A flat conductor carries 41 A between the two wire clamps of a rail terminal. Take x along it from its centre, y across it, and z up from its underside.

- Clamps at x = ±12.25 mm: a steel yoke, 4.6 mm wide and 6.9 mm high inside, slides up and down round each end. At least 4.3 mm must stay free below the bar for the wire.
- A screw tip presses on the top there with up to 2,000 N. The wire is pressed against the underside and must not slip along x at 80 N.
- The housing's ribs, just outside x = ±4.5 mm, will be made to grip your thickness. The edges are held there at y = ±2.1 mm.
- Housing walls stand at x = ±16.45 mm, and behind the middle at y = 3.2 mm.
- An M3 cross-link screw enters the centre from above.
- Heat: under 0.2 W.
- Quantity: 2,000,000 a year.

Copper strip 2 mm thick leaves 4.9 mm of the yoke's inside height, more than the 4.3 mm asked for, and gives the link screw four pitches of M3 thread.

The ends are 4.2 mm wide, as the housing's seats require, with 0.2 mm free on each side in the yokes. Carried through at that width, the bar would have only (4.2 − 3) × 2 = 2.4 mm² beside the M3 hole. So the middle widens to 6.2 mm over a length of 7.2 mm, which leaves 6.4 mm² and still clears the back wall by 0.1 mm. At that section 41 A loses about 0.11 W between the clamps.

Under each clamp I coin four grooves, 0.6 mm wide and 0.15 mm deep. They run across the wire, so a pull along it works against their edges. The length of 32.5 mm leaves 0.2 mm at each end. The outline is simple enough to pierce, tap, coin and blank in one progressive die; tin plating protects the contact faces.

The part in OpenSCAD (millimetres):

```openscad
/* Current bar. */

$fn = 96;

CLAMP_X = 12.25;
BAR_T = 2;
BAR_L = 32.5;
BAR_MIDDLE_L = 7.2;
BAR_W = 4.2;
BAR_MIDDLE_W = 6.2;
BAR_R = 0.5;
LINK_THREAD = 3;  // takes the screw of a cross link
// grooves in bar and yoke grip the wire
GROOVE_W = 0.6;
GROOVE_DEEP = 0.15;
GROOVE_PITCH = 1.4;
BAR_GROOVES = 4;
BAR_GROOVE_L = 3.2;

eps = 0.01;

x_end = BAR_L / 2;
y_bar = BAR_W / 2;
x_mid = BAR_MIDDLE_L / 2;
y_mid = BAR_MIDDLE_W / 2;

arc_steps = $fn / 4;

// point on a corner arc around c
function arc_point(c, a) = c + BAR_R * [cos(a), sin(a)];

// the rounded corners of each step meet halfway, with no straight between them
quarter = [
    for (i = [0 : arc_steps])
        arc_point([x_end - BAR_R, y_bar - BAR_R], 90 * i / arc_steps),
    for (i = [0 : arc_steps - 1])
        arc_point([x_mid + BAR_R, y_bar + BAR_R], 270 - 90 * i / arc_steps),
    for (i = [0 : arc_steps])
        arc_point([x_mid - BAR_R, y_mid - BAR_R], 90 * i / arc_steps)
];

module bar_profile() {
    last = len(quarter) - 1;
    signs = [[1, 1], [-1, 1], [-1, -1], [1, -1]];

    // every other quarter is mirrored, so its points run backwards
    polygon([
        for (q = [0 : 3], i = [0 : last])
            let (p = quarter[q % 2 == 0 ? i : last - i])
            [signs[q][0] * p[0], signs[q][1] * p[1]]
    ]);
}

module bar() {
    difference() {
        linear_extrude(height = BAR_T)
            bar_profile();
        translate([0, 0, -eps])
            cylinder(h = BAR_T + 2 * eps, d = LINK_THREAD);
    }
}

module grooves() {
    for (x = [-CLAMP_X, CLAMP_X], i = [0 : BAR_GROOVES - 1])
        translate([
            x + (i - (BAR_GROOVES - 1) / 2) * GROOVE_PITCH - GROOVE_W / 2,
            -BAR_GROOVE_L / 2,
            -eps
        ])
            cube([GROOVE_W, BAR_GROOVE_L, GROOVE_DEEP + eps]);
}

difference() {
    bar();
    grooves();
}
```
